A gear motor winds a breaker's spring through this piece, and if the power fails a hand crank with a 13 mm hexagon socket does it instead.

Distances run forward from the motor's mounting face. The motor shaft is 12 mm in diameter, ends at 32 and is cross-drilled for a 4 × 24 spring pin at 27.5. The driven wheel has 96 teeth, module 1.5, 20° pressure angle, at 88.5 mm between centres, and lies from 10.5 to 24.5. The crank comes from the front and needs 16 mm of engagement. A sliding shutter's screw passes at 64.

The motor gives 15 N m at 20 rpm, for seconds at a time, and up to 20 N m if it stalls. Greased, indoors. One per unit: 300 a year.

Centres of 88.5 mm against 96 teeth leave 22 for this gear: pitch diameter 33 mm, 36 over the tips. I make gear, hub and crank hexagon in one piece of C45, so no joint lies between crank and teeth.

The teeth are 14 mm wide, like the wheel's. At 20 N m they carry 1210 N, and root bending is 1210 / (14 × 1.5 × 0.33) = 175 MPa, which unhardened C45 takes for the rare stall.

The 26 mm hub follows in front. It is thinner than the tooth roots, 29.25 mm, so the hob runs out over it. It houses the full 24 mm of the spring pin and leaves 7 mm of wall round the shaft. The bore is blind, 22.5 mm deep, 1 mm more than the shaft needs.

Then comes the hexagon, 13 across flats and 16 long. It ends 54.5 mm ahead of the motor's face, clear of the shutter's screw. The finish is blackened.

CAD program (FreeCAD, mm):

```python
"""Pinion. z = 0 is the rear face of the teeth, 10.5 ahead of the motor's mounting face; z runs forward."""

import math
import FreeCAD as App
import Part
from FreeCAD import Vector

MODULE = 1.5
PINION_TEETH = 22
GEAR_T = 14
PINION_PIN_D = 4
PINION_PIN_Z = GEAR_T + 3


def polar(r, angle, z=0):
    return Vector(r * math.cos(math.radians(angle)), r * math.sin(math.radians(angle)), z)


def arc(r, start, end):
    return Part.Arc(polar(r, start), polar(r, (start + end) / 2), polar(r, end)).toShape()


def spline(points):
    curve = Part.BSplineCurve()
    curve.interpolate(points)
    return curve.toShape()


def gear_outline(teeth, backlash=0.1):
    """Involute teeth, 20 degrees; one stands on +x."""
    pitch = MODULE * teeth / 2
    base, tip, root = pitch * math.cos(math.radians(20)), pitch + MODULE, pitch - 1.25 * MODULE
    low = max(base, root)
    radii = [low + (tip - low) * k / 4 for k in range(5)]

    def half(r):
        unrolled = [math.tan(math.acos(base / v)) - math.acos(base / v) for v in (pitch, r)]
        return math.degrees((math.pi * MODULE / 2 - backlash) / (2 * pitch) + unrolled[0] - unrolled[1])

    edges = []
    for k in range(teeth):
        a = 360 * k / teeth
        if low > root:
            edges.append(Part.makeLine(polar(root, a - half(low)), polar(low, a - half(low))))
        edges.append(spline([polar(r, a - half(r)) for r in radii]))
        edges.append(arc(tip, a - half(tip), a + half(tip)))
        edges.append(spline([polar(r, a + half(r)) for r in reversed(radii)]))
        if low > root:
            edges.append(Part.makeLine(polar(low, a + half(low)), polar(root, a + half(low))))
        edges.append(arc(root, a + half(low), a + 360 / teeth - half(low)))
    return Part.Face(Part.Wire(edges))


def rod(d, z0, z1):
    return Part.makeCylinder(d / 2, z1 - z0, Vector(0, 0, z0))


def hex_bar(flats, z0, z1):
    r = flats / 2 / math.cos(math.radians(30))
    section = Part.makePolygon([polar(r, 60 * k, z0) for k in range(6)] + [polar(r, 0, z0)])
    return Part.Face(section).extrude(Vector(0, 0, z1 - z0))


pinion = gear_outline(PINION_TEETH).extrude(Vector(0, 0, GEAR_T))
pinion = pinion.fuse(rod(26, GEAR_T, GEAR_T + 14))
pinion = pinion.fuse(hex_bar(13, GEAR_T + 14, GEAR_T + 30))  # for the hand crank
pinion = pinion.cut(rod(12, 0, 22.5))
pinion = pinion.cut(Part.makeCylinder(PINION_PIN_D / 2, 28, Vector(0, -14, PINION_PIN_Z), Vector(0, 1, 0)))

result = pinion.removeSplitter()
Part.show(result)
```
